The column in a laboratory oven is changed by hand, and whoever does it has no screwdriver. This piece closes the oven's top and both sides.
- The case is 300 mm wide and 99 mm high. Datum: its front lower left corner; x right, y back, z up.
- It covers y 54 to 450, between a moulded front and the plane of the rear wall.
- The chassis inside has side flanges with outer faces at x 1.2 and 298.8, up to z 30, and end walls up to z 97.8.
- Each flange has 4.2 mm holes at y 106 and y 404, z 12, to hold by.
- Inside, the mains inlet and the supply's mains terminals lie under a screwed hood of their own, up to z 66, so that no live part is bare when this piece is off.
- It comes off upwards with two hands and stays on when the oven is carried by its base.
- Nothing stands on it. It gets solvent splashes and is wiped down.
- 200 a year.

A plain U of 1.2 mm DC01 steel, cut by laser, bent twice and powder coated, fits over the chassis: its inner faces lie on the flanges at x 1.2 and 298.8, and its top on the end walls.

To hold without screws, each side carries two flush 4 mm studs that are pressed into the sheet at y 106 and 404. They stand 0.5 mm proud inside and snap into the flange's holes. The sides give way together with the top, which bends as they spread: with 87 mm from stud to bend, 300 mm from side to side, 396 mm long and 1.2 mm thick, each side takes about 4.4 N to move 0.5 mm, with some 4 MPa in the steel. Two hands manage that, and nothing yields. So light a snap only keeps the cover from shifting; while the oven is carried upright, the cover's own 1.8 kg holds it down.

Two slits, 2 mm wide and 22 mm deep, set off a 34 mm tab round each stud. Front and rear stay open, since the neighbours close them.

CAD program (CadQuery, mm):

```python
"""Oven cover. It lifts off for a change of column. The slits make four tabs, each with a flush stud that snaps into the pan's flange."""

import cadquery as cq

SKIN_T = 1.2
CASE_W = 300
CASE_D = 450
LOW = 99
FASCIA_D = 54
TAB_SLITS, SLIT_H = (88, 124, 386, 422), 22
SNAP_STUDS = [(sum(TAB_SLITS[k:k + 2]) / 2, 12) for k in (0, 2)]
SNAP_D = 4


def case_cover(height):
    """A bent sheet, open below and at both ends, with an inner radius of one thickness."""
    depth = CASE_D - FASCIA_D
    inside = (
        cq.Workplane("XY", origin=(SKIN_T, FASCIA_D, 0))
        .box(CASE_W - 2 * SKIN_T, depth, height - SKIN_T, centered=False)
        .edges("|Y and >Z")
        .fillet(SKIN_T)
    )
    return (
        cq.Workplane("XY", origin=(0, FASCIA_D, 0))
        .box(CASE_W, depth, height, centered=False)
        .edges("|Y and >Z")
        .fillet(2 * SKIN_T)
        .cut(inside)
    )


slits = (
    cq.Workplane("YZ")
    .pushPoints([(y, 0) for y in TAB_SLITS])
    .slot2D(2 * SLIT_H, 2, 90)
    .extrude(CASE_W)
)
snap_holes = cq.Workplane("YZ").pushPoints(SNAP_STUDS).circle(SNAP_D / 2).extrude(CASE_W)

result = case_cover(LOW).cut(slits).cut(snap_holes)
```
